Two of these shafts meet at right angles in a robot's wrist and carry the drive round the corner to the tool flange. Measure from the point where their axes cross. A mitre gear with an 8 mm bore ends at 24 mm; ball bearings 8 × 16 × 5 mm fill 31 to 36 and 55 to 60 mm; and a pulley or a reducer's input hub, also with an 8 mm bore, follows from 60 to 77 mm. All hubs have keyways for 2 × 2 mm keys. In one of the two places, a lip seal for a 10 mm shaft runs between 26.5 and 30.5 mm. Motor peak torque is 0.96 N m at about 2,500 rpm, and the belt can pull with 134 N at 72 mm. With two per robot, 800 are needed yearly.

One shaft serves both places, which is simpler than two kinds that differ only at the seal. It is 68 mm long and 8 mm across, with a 10 mm collar from 24 to 31 mm. The collar does three jobs: the gear's back rests on one side, the inner bearing on the other, and the seal runs on its surface.

Each hub gets a keyseat for a key 10 mm long, 1.2 mm deep, so torque doesn't depend on a set screw's grip. At its sides the seat is 1.07 mm deep, so the key presses there with 240 N / (1.07 × 8) = 28 MPa.

The gear's tooth force of about 97 N hangs 23 mm from the inner bearing and bends the shaft with about 45 MPa. The belt bends it with about 39 MPa at the outer bearing, and with about 31 MPa where the weaker keyseat section begins, at 62 mm. These loads reverse with every turn, so I choose 42CrMo4 rather than plain steel.

The shaft is turned from bar and parted off. Its other end is turned in a collet, and the keyseats are milled last.

CAD program (build123d, mm):

```python
"""Mitre shaft."""

import math
from typing import NamedTuple
from build123d import *

def facing(origin, normal, along):
    return Plane(origin, x_dir=along, z_dir=normal)


class Turned(NamedTuple):
    """A turned piece from z = start: steps (diameter, up to z) outside and inside, with a lead-in on every outer corner; grooves: (diameter, width, up to z)."""
    start: float
    outside: list
    inside: list = []
    lead: float = 0.5
    grooves: list = []


RIGHT = (1, 0, 0)
UP = (0, 0, 1)
INNER_X = 31
SHAFT_END = 77
COLLAR_SEAL = (10, 18, 4)
MITRE_BACK = 24
MITRE_SHAFT = Turned(9, [(8, MITRE_BACK), (COLLAR_SEAL[0], INNER_X), (8, SHAFT_END)], lead=0.3)


def outline(points):
    """A polygon of (u, v), or (u, v, radius) where the corner is round."""
    with BuildSketch() as sketch:
        with BuildLine():
            Polyline(*[p[:2] for p in points], close=True)
        make_face()
        for u, v, r in (p for p in points if len(p) == 3):
            fillet(sketch.vertices().sort_by_distance((u, v, 0))[0], r)
    face = sketch.face()
    return face if face.normal_at().Z > 0 else -face


def spun(points, plane=Plane.XY):
    """An outline of (radius, z), revolved about the plane's normal."""
    with BuildPart() as body:
        revolve(plane.location * (Plane.XZ * outline(points)), axis=Axis(plane.origin, plane.z_dir))
    return body.part


def ring(outer, inner, start, end):
    return spun([(inner / 2, start), (outer / 2, start), (outer / 2, end), (inner / 2, end)])


def contour(piece, inside=False):
    """(diameter, z) along the outside or the bore of a turned piece, with the lead-ins."""
    steps, sign, z, points = piece.inside if inside else piece.outside, -1 if inside else 1, piece.start, []
    for k, (d, end) in enumerate(steps):
        before, after = [min(piece.lead, sign * (d - steps[n][0]) / 2) if 0 <= n < len(steps) else piece.lead for n in (k - 1, k + 1)]
        points += [(d - 2 * sign * before, z), (d, z + before)] if before > 0 else [(d, z)]
        points += [(d, end - after), (d - 2 * sign * after, end)] if after > 0 else [(d, end)]
        z = end
    return [p for p, q in zip(points, [None] + points) if not q or math.dist(p, q) > 1e-6]


def turned(piece):
    bore = contour(piece, True) or [(0, piece.start), (0, piece.outside[-1][1])]
    with BuildPart() as body:
        add(spun([(d / 2, z) for d, z in contour(piece) + bore[::-1]]))
        for d, width, z in piece.grooves:
            add(ring(d + 10, d, z - width, z), mode=Mode.SUBTRACT)
    return body.part


CENTRE_DEPTH = 1.8
HUB_KEY, HUB_KEY_L, KEYSEAT_R = 2, 10, 2.8  # DIN 6885 A 2 x 2 in the wrist's shafts of 8
MITRE_KEY_Z = 18
END_KEY_Z = 67
MITRE_SHAFT_KEYS = (MITRE_KEY_Z, END_KEY_Z)


def keyseat(z):
    """The floor of a keyseat, on a shaft's +x side."""
    return facing((KEYSEAT_R, 0, z), RIGHT, UP)


def make_hub_key():
    with BuildPart() as key:
        with BuildSketch():
            SlotOverall(HUB_KEY_L, HUB_KEY)
        extrude(amount=HUB_KEY)
    return key.part


def centre_hole():
    return spun([(0, SHAFT_END - CENTRE_DEPTH), (CENTRE_DEPTH * math.tan(math.pi / 6), SHAFT_END), (0, SHAFT_END)])


shaft = turned(MITRE_SHAFT) - centre_hole()
places = MITRE_SHAFT_KEYS

with BuildPart() as piece:
    add(shaft)
    add([keyseat(z).location * make_hub_key() for z in places], mode=Mode.SUBTRACT)

result = piece.part
```
